Needed, 50,000 a year: the small gear of an idle pair that spins on a micro servo's output stem, 1.97 mm in diameter, at up to 1,330 rpm in grease. Heights count from the face of the ball bearing's inner ring below it, which is 3.0 mm across. A brass wheel, 1.0 mm thick with a 2.6 mm bore, is to be fixed on it from 1.45 to 2.45 mm. It drives a 30-tooth steel wheel at a third of its own speed; that wheel is module 0.3, 20 degrees, shifted inward by 0.6 module, lies between 2.9 and 4.3 mm, and has its axis 6.0 mm away. The output gear closes the space at 4.6 mm, where the stem has a 0.2 mm root radius. From 0.2 to 1.0 mm the teeth of another wheel pass, 1.53 mm from the stem's axis. The pair passes 32 mN m at stall and must turn freely between its neighbours.

Ten teeth give the third, and they are also about the fewest that fit round this stem. With the matching outward shift of 0.6 module, the roots are 2.61 mm across, which leaves 0.305 mm over the 2.0 mm bore. Nine teeth would leave 0.155 mm.

The tooth force, before friction, is 32 / 1.5 = 21 N on a thin ring, so it is turned and hobbed from 16MnCr5, then case-hardened. The bore is made with 0.03 mm of play on the stem. Pressing the wheel on closes it there by up to 0.014 mm, and the 0.016 mm that stays still lets the pair turn freely.

Below the teeth, a spigot ground to 2.625 mm presses into the brass wheel, 0.025 mm tight, until the wheel meets the ends of the teeth. It runs on down for 2.4 mm in all, so the same spigot sets the pair's height above the bearing ring. That leaves 0.05 mm of end play below and 0.05 mm above. Its radius of 1.31 mm keeps the spigot on that ring, and 0.22 mm clear of the teeth that pass it. The upper lead-in of 0.25 mm clears the stem's root radius.

The model, in CadQuery:

```python
"""Pinion B. Its teeth stand on z = 0, which is 2.45 mm above the bearing ring; the spigot hangs below."""

import math
import cadquery as cq

UPPER_SEAM = 18.3
DECK_SUNK = 0.7
DECK_TOP = UPPER_SEAM - DECK_SUNK
MODULE, PRESSURE_ANGLE = 0.3, 20  # those of the steel wheel it drives
TEETH, SHIFT, TOPPING, BACKLASH = 10, 0.6, 0.1, 0
FACE_A = 0.8
FACE_B = 1.0
FACE_C = 1.4
SPIGOT_B = 2.6
PRESS = 0.025
BREAK = 0.1
DECK_GAP = 0.2
WHEEL_GAP = 0.45
OUTPUT_GAP = 0.3
END_PLAY = 0.05
WHEEL_A_Z = DECK_TOP + DECK_GAP
WHEEL_B_Z = WHEEL_A_Z + FACE_A + WHEEL_GAP
WHEEL_C_Z = WHEEL_B_Z + FACE_B + WHEEL_GAP
OUTPUT_Z = WHEEL_C_Z + FACE_C + OUTPUT_GAP
STEM_BORE = 2.0
STEM_LEAD_IN = 0.25


def polar(radius, degrees):
    return radius * math.cos(math.radians(degrees)), radius * math.sin(math.radians(degrees))


def toothed():
    """The outline of a spur gear, with a tooth on +x."""
    alpha = math.radians(PRESSURE_ANGLE)
    pitch = MODULE * TEETH / 2
    base = pitch * math.cos(alpha)
    tip = MODULE * (TEETH + 2 + 2 * SHIFT - 2 * TOPPING) / 2
    root = pitch + MODULE * (SHIFT - 1.25)
    thickness = MODULE * (math.pi / 2 + 2 * SHIFT * math.tan(alpha)) - BACKLASH

    def half_angle(radius):
        roll = math.acos(min(base / radius, 1))
        return math.degrees(thickness / (2 * pitch) + math.tan(alpha) - alpha - math.tan(roll) + roll)

    radii = [root + (tip - root) * k / 5 for k in range(6)]
    step = 360 / TEETH
    outline = cq.Workplane("XY").moveTo(*polar(root, -half_angle(root)))
    for middle in (k * step for k in range(TEETH)):
        rising = [polar(r, middle - half_angle(r)) for r in radii]
        falling = [polar(r, middle + half_angle(r)) for r in reversed(radii)]
        outline = (
            outline.spline(rising[1:], includeCurrent=True)
            .threePointArc(polar(tip, middle), falling[0])
            .spline(falling[1:], includeCurrent=True)
            .threePointArc(polar(root, middle + step / 2), polar(root, middle + step - half_angle(root)))
        )
    return outline.close()


face = OUTPUT_Z - END_PLAY - WHEEL_B_Z - FACE_B
spigot_d = SPIGOT_B + PRESS
spigot_length = WHEEL_B_Z + FACE_B - DECK_TOP - END_PLAY
lower_lead_in = BREAK / 2

spigot = cq.Workplane("XY").circle(spigot_d / 2).extrude(-spigot_length).faces("<Z").edges().chamfer(BREAK)

body = toothed().extrude(face).union(spigot)
body = body.faces(">Z").workplane(origin=(0, 0, 0)).hole(STEM_BORE)
body = body.faces("<Z").edges(cq.selectors.RadiusNthSelector(0)).chamfer(lower_lead_in)
body = body.faces(">Z").edges(cq.selectors.RadiusNthSelector(0)).chamfer(STEM_LEAD_IN)

result = body
```
